- Four of these hold a servo motor together: they clamp an aluminium housing between two aluminium end shields.
- Datum: the seat under the head, at the bottom of a counterbore 7.6 mm across and 4.3 mm deep in the front shield. The head must not stand out of it, since the machine's face lies there.
- From the datum back: a 4.5 mm hole to 3.7 mm, a 4.4 mm port to 100.7 mm, then an M4 thread in the rear shield to 111.7 mm.
- Tightened from the front only.
- The joint carries 7.17 N m of motor torque and keeps sealed spigots home. It warms from 20 to about 100 °C.
- 80,000 a year, in damp surroundings.

The thread starts 100.7 mm from the seat, and stock M4 socket screws end at 100 mm, so this one is made to order. At 110 mm long it has 9.3 mm in the aluminium, more than twice its diameter.

It is cold-headed from 23MnB4, thread-rolled, hardened to class 8.8 and zinc-plated. The head is 7 mm across and 4 mm high, so it lies 0.3 mm below the face. Its 3 mm hexagon socket is 2.2 mm deep. The thread is 16 mm long, and the rest of the shank stays at the rolling diameter, 3.55 mm.

Heat adds tension, because aluminium grows more than steel: 11e-6 x 80 x 206,000 = 181 MPa in the shank, and about 200 MPa in the thread's smaller section. The tightening torque must leave room for that.

The model, in FreeCAD:

```python
"""Tie screw."""

import math

import FreeCAD as App
import Part
from FreeCAD import Vector

TIE_L = 110  # M4 with an ISO 4762 head, longer than stock screws
TIE_SOCKET = 2.2  # deep
TIE_THREAD_L = 16
TIE_SHANK = 3.55  # the diameter that the thread is rolled from
EDGE = 0.4  # broken edges and lead-ins
CAP_HEADS = {2.5: (4.5, 2.5, 2), 3: (5.5, 3, 2.5), 4: (7, 4, 3)}


def half_section(*points):
    """Half of a turned section, from (radius, z) corners."""
    corners = [Vector(r, 0, z) for r, z in points]
    return Part.Face(Part.makePolygon(corners + corners[:1]))


def tie_head():
    head, high, _ = CAP_HEADS[4]
    return [(TIE_SHANK / 2, -0.2), (TIE_SHANK / 2 + 0.2, 0), (head / 2 - 0.2, 0), (head / 2, 0.2), (head / 2, high - EDGE), (head / 2 - EDGE, high), (0, high)]


_, high, socket = CAP_HEADS[4]
shank, crest, run_out = TIE_SHANK / 2, 4 / 2, TIE_THREAD_L - TIE_L
screw = half_section((0, -TIE_L), (crest - EDGE, -TIE_L), (crest, EDGE - TIE_L), (crest, run_out), (shank, run_out), *tie_head()).revolve(Vector(0, 0, 0), Vector(0, 0, 1), 360)

corner = socket / 2 / math.cos(math.radians(30))
hexagon = [Vector(corner * math.cos(math.radians(60 * i)), corner * math.sin(math.radians(60 * i)), high) for i in range(6)]
screw = screw.cut(Part.Face(Part.makePolygon(hexagon + hexagon[:1])).extrude(Vector(0, 0, -TIE_SOCKET)))

result = screw
Part.show(result)
```
